Please design the right half of the outermost section of a telescopic boom; the left half mirrors it and is welded to it along the top and bottom ridges. 60 a year.

Datum: the section's axis, with distances along it from the boom's pivot. The section inside is six-sided: upright sides 54.5 from the axis, and slanted faces 80.5 from it, their normals 30° off vertical. It needs 7.5 all round for pad, shim and play. Closed, its tail lies 500 behind the pivot and is cut on a slant, 100 shorter at the bottom. Behind it, a welded 3 mm sheet closes the outermost section.

The mouth is 825 ahead. One pad, 124 × 30, sits on each slanted face, its middle 64 behind the mouth, held by two M18 × 1.5 plugs 40 apart. The lower pad presses outward with up to about 47 kN. Lugs are welded to the upright side, which needs 100 of flat height. The boom works outdoors.

A half section can be folded from one sheet with only two bends, and leaves the inside open until both halves meet. The clearance puts the inner faces at 62 and 88 mm from the axis.

The pad decides the material. It presses near the middle of a slanted face and bends the wall there; I estimate about 400 MPa, to be confirmed with strain gauges. That is above the yield of S355, so I use 8 mm quenched plate of 450 HB. It needs generous bends, hence 24 mm inside radius, three times the thickness, and preheating before welding. The upright side keeps about 104 mm flat outside.

The edges are cut square to the sheet. At each ridge the two halves therefore form a 60° V by themselves, and it can be welded right through without edge preparation.

The half runs from 515 behind the pivot to 825 ahead, so it covers the inner tail, and its end follows the same 100 mm slant. Four tapped holes at the mouth take the pad plugs.

Without a drain, rain that enters at the mouth of the raised boom would gather in front of the tail sheet. A 10 mm hole therefore goes through the bottom ridge, 400 behind the pivot and 15 ahead of the sheet. It is drilled once both halves are welded, so that the weld runs through: the blank is cut without it, and the program shows this half's share. With the boom above about 44°, the slanted sheet holds some water back, which runs to the hole when the boom comes down.

The part in FreeCAD (millimetres):

```python
"""Outer boom right. The edges of two halves form a V at each ridge, which is welded right through on a copper backing bar."""

import math
import FreeCAD as App
import Part
from FreeCAD import Vector

BOOM_HALF = 70
BOOM_FLAT = 96
BOOM_T, BOOM_BEND = (8, 6, 6), (24, 18, 18)
PAD_T = 6
PAD_PLAY = 0.5
PAD_SHIFT = (11, 20)
PAD_INSET = 64
SHIM_T = 1
PEG_D = 18
PEGS = [(-20, 0), (20, 0)]
NEST = [sum(BOOM_T[:k]) + k * (SHIM_T + PAD_T + PAD_PLAY) for k in range(3)]
SECTIONS, TAIL_SLANT = [(-515, 825), (-500, 990), (-485, 1140)], 100
DRAIN_X, DRAIN_D = -400, 10  # through the outer section's bottom ridge, drilled once both halves are welded


def tan(angle):
    return math.tan(math.radians(angle))


def hex_corners(section, inset=0.0):
    """Ridge and side corner (y, z) of a boom section's outside, or of what lies inset from it."""
    half, flat = BOOM_HALF - NEST[section] - inset, BOOM_FLAT - NEST[section] - inset
    return (0, flat / math.cos(math.pi / 6)), (half, (flat - half / 2) / math.cos(math.pi / 6))


def pad_places(section, side):
    """Where the slide pads of a section are held: on the outside of its slanted faces, z outward."""
    along = SECTIONS[section][1] - PAD_INSET
    places = []
    for lower in (0, 1):
        turn = App.Rotation(Vector(1, 0, 0), -side * (150 if lower else 30))
        shift = Vector(0, side * PAD_SHIFT[section] * (1 if lower else -1), BOOM_FLAT - NEST[section])
        places.append(App.Placement(Vector(along, 0, 0) + turn.multVec(shift), turn))
    return places


def web_half(section):
    """Half the height of what stays flat of a section's side, less 4 to keep clear of the bend."""
    return hex_corners(section, BOOM_T[section])[1][1] - BOOM_BEND[section] * tan(30) - 4


def round_bends(shape, corner, radius):
    """Rounds the two lengthwise edges that run through (y, z) and (y, -z)."""
    y, z = corner
    edges = [e for e in shape.Edges
             if abs(abs(e.CenterOfMass.y) - y) < 0.01 and abs(abs(e.CenterOfMass.z) - z) < 0.01]
    return shape.makeFillet(radius, edges)


section = 0
side = -1

(start, end), wall, web = SECTIONS[section], BOOM_T[section], web_half(section)
ridge, corner = hex_corners(section, wall)
outer_corner = hex_corners(section)[1]

# The sheet's ends are square to its slanted faces
outer_end = (wall / 2, ridge[1] + wall * math.cos(math.pi / 6))
upper = [ridge, corner]
outer = [outer_corner, outer_end]
profile = upper + [(y, -z) for y, z in reversed(upper)]
profile += [(y, -z) for y, z in reversed(outer)] + outer
points = [Vector(start, side * y, z) for y, z in profile]
part = Part.Face(Part.makePolygon(points + points[:1])).extrude(Vector(end - start, 0, 0))
part = round_bends(part, corner, BOOM_BEND[section])
part = round_bends(part, outer_corner, BOOM_BEND[section] + wall)

tail = [
    Vector(start, -80, web),
    Vector(start + TAIL_SLANT, -80, -web),
    Vector(start + TAIL_SLANT, -80, -120),
    Vector(start, -80, -120),
]
part = part.cut(Part.Face(Part.makePolygon(tail + tail[:1])).extrude(Vector(0, 160, 0)))

for place in pad_places(section, side):
    for x, y in PEGS:
        hole = Part.makeCylinder(PEG_D / 2, 3 * wall, Vector(x, y, -2 * wall))
        part = part.cut(hole.transformed(place.toMatrix()))

# this half's share of the drain
part = part.cut(Part.makeCylinder(DRAIN_D / 2, 4 * wall, Vector(DRAIN_X, 0, -ridge[1] - 2 * wall)))

result = part
Part.show(result)
```
